Four posts carry the ball guides that align the halves of a stamping die. Take z 0 at the lower shoe's deck.

Below the deck each post has a 30.00 mm bore, 45 mm deep. Above it runs a bought ball cage for a 30 mm shaft, with 3 mm balls under preload, at up to 0.19 m/s. The guide bush's lower end is at z 68 with the die shut and z 108 at the top of a 40 mm stroke; the post must still be well inside it there. The cage's spring, 30.6 mm inside and 35 outside, stands at z 6 and pushes with up to 40 N.

A cage stopper slides in the post's upper end. Its stem is 11.8 mm thick and goes 40 mm deep. It hangs on a 5 mm shoulder screw, whose shoulder ends at z 91 and whose M4 thread is 8 mm long. The stopper's 3 mm cap must stay below the ram, at z 140 when shut.

Cutting forces bypass the posts. Lubrication is a film of light oil. We need 80 a year.

Hard balls roll on this post under preload, so the track has to be hard, round and in line with the seat. I turn it from 100Cr6, induction-harden the track to 60 HRC, and grind track and seat in one holding, between centres. A plain lower end would give these no seat, and the bare edge of the 12 mm bore only a line to bear on. So the lower end has a 60° centre hole, 6.7 mm wide at the mouth, with a 3.15 mm pilot hole that clears the centre's tip, and the bore has a 60° countersink, 14 mm wide.

The post stands 132 mm above the deck. At the top of a 40 mm stroke that leaves 132 - 108 = 24 mm inside the bush, and with the stopper's cap on it ends 5 mm below the ram.

The seat is 30.04 mm in diameter and 44 mm long, a 0.04 mm press fit. A collar, 40 mm across and 6 mm thick, stops the post at its height on the deck and carries the spring. Undercuts 2 mm wide at both shoulders let the grinding wheel run out.

A 12 mm bore, 41 mm deep, takes the stopper's stem with 0.2 mm of play. The M4 thread below it lies in the core, which induction leaves soft. Both ends have 1 mm lead-in chamfers.

The part in FreeCAD (millimetres):

```python
"""Guide post."""

import FreeCAD as App
import Part
from FreeCAD import Vector

PITCH_OF = {3: 0.5, 4: 0.7, 5: 0.8, 8: 1.25, 12: 1.75, 20: 1.5}
CORE = {3: 2.5, 4: 3.3, 5: 4.2, 8: 6.8, 12: 10.2, 20: 18.5}
POST_TIGHT = 0.04
LEAD_IN = 1
ROOT_R, UNDERCUT_W = 0.5, 2  # roots of hardened pieces, and run-outs at ground shoulders
POST_D, POST_SEAT, POST_H = 30, 44, 132  # die post 30, the diameter of DIN 9825
COLLAR_D, COLLAR_H = 40, 6
STEM_D = 12
STEM_L = 40
POST_BORE_DEEP = STEM_L + 1
POST_THREAD = 10
CENTRE_D, CENTRE_PILOT_D, CENTRE_DEEP = 6.7, 3.15, 7  # centre hole in the lower end
BORE_CSINK = 14  # the upper centre's seat, at the bore's mouth


def drill_depth(m, thread):
    return thread + round(3 * PITCH_OF[m])


def tapped(shape, at, way, m, thread):
    """Blind thread; its mouth is a point and the way in."""
    shape = shape.cut(Part.makeCylinder(m / 2, thread, at, way))
    return shape.cut(Part.makeCylinder(CORE[m] / 2, drill_depth(m, thread), at, way))


def centred(shape, at, way, d):
    """A 60° seat for a grinding centre; its mouth is a point and the way in."""
    return shape.cut(Part.makeCone(d / 2, 0, d / 2 * 3 ** 0.5, at, way))


def outline(corners):
    """A face in the XZ plane from square corners (x, z, radius); radius 0 leaves any corner sharp."""
    points = [Vector(x, 0, z) for x, z, r in corners]
    ends = []
    arcs = []
    for i, (x, z, r) in enumerate(corners):
        p = points[i]
        if r:
            back = (points[i - 1] - p).normalize()
            ahead = (points[(i + 1) % len(points)] - p).normalize()
            start, end = p + back * r, p + ahead * r
            middle = p + (back + ahead) * (r * (1 - 0.5 ** 0.5))
            arcs.append(Part.Arc(start, middle, end).toShape())
            ends.append((start, end))
        else:
            arcs.append(None)
            ends.append((p, p))
    edges = []
    for i, arc in enumerate(arcs):
        if arc:
            edges.append(arc)
        start, end = ends[i][1], ends[(i + 1) % len(ends)][0]
        if (end - start).Length > 1e-6:
            edges.append(Part.LineSegment(start, end).toShape())
    return Part.Face(Part.Wire(edges))


seat_r = (POST_D + POST_TIGHT) / 2
post_r = POST_D / 2
groove_r = post_r + ROOT_R - UNDERCUT_W / 2

profile = outline([
    (0, -POST_SEAT, 0),
    (seat_r - LEAD_IN, -POST_SEAT, 0),
    (seat_r, -POST_SEAT + LEAD_IN, 0),
    # undercut below the collar
    (seat_r, -UNDERCUT_W, 0),
    (groove_r, -UNDERCUT_W, ROOT_R),
    (groove_r, 0, ROOT_R),
    (COLLAR_D / 2, 0, 0),
    (COLLAR_D / 2, COLLAR_H, 0),
    # undercut above the collar
    (groove_r, COLLAR_H, ROOT_R),
    (groove_r, COLLAR_H + UNDERCUT_W, ROOT_R),
    (post_r, COLLAR_H + UNDERCUT_W, 0),
    (post_r, POST_H - LEAD_IN, 0),
    (post_r - LEAD_IN, POST_H, 0),
    (0, POST_H, 0),
])
post = profile.revolve(Vector(0, 0, 0), Vector(0, 0, 1), 360)

bore_floor = Vector(0, 0, POST_H - POST_BORE_DEEP)
post = post.cut(Part.makeCylinder(STEM_D / 2, POST_BORE_DEEP, bore_floor))
post = tapped(post, bore_floor, Vector(0, 0, -1), 4, POST_THREAD)

# seats for the centres between which track and seat are ground
foot = Vector(0, 0, -POST_SEAT)
post = post.cut(Part.makeCylinder(CENTRE_PILOT_D / 2, CENTRE_DEEP, foot))
post = centred(post, foot, Vector(0, 0, 1), CENTRE_D)
post = centred(post, Vector(0, 0, POST_H), Vector(0, 0, -1), BORE_CSINK)

result = post
Part.show(result)
```
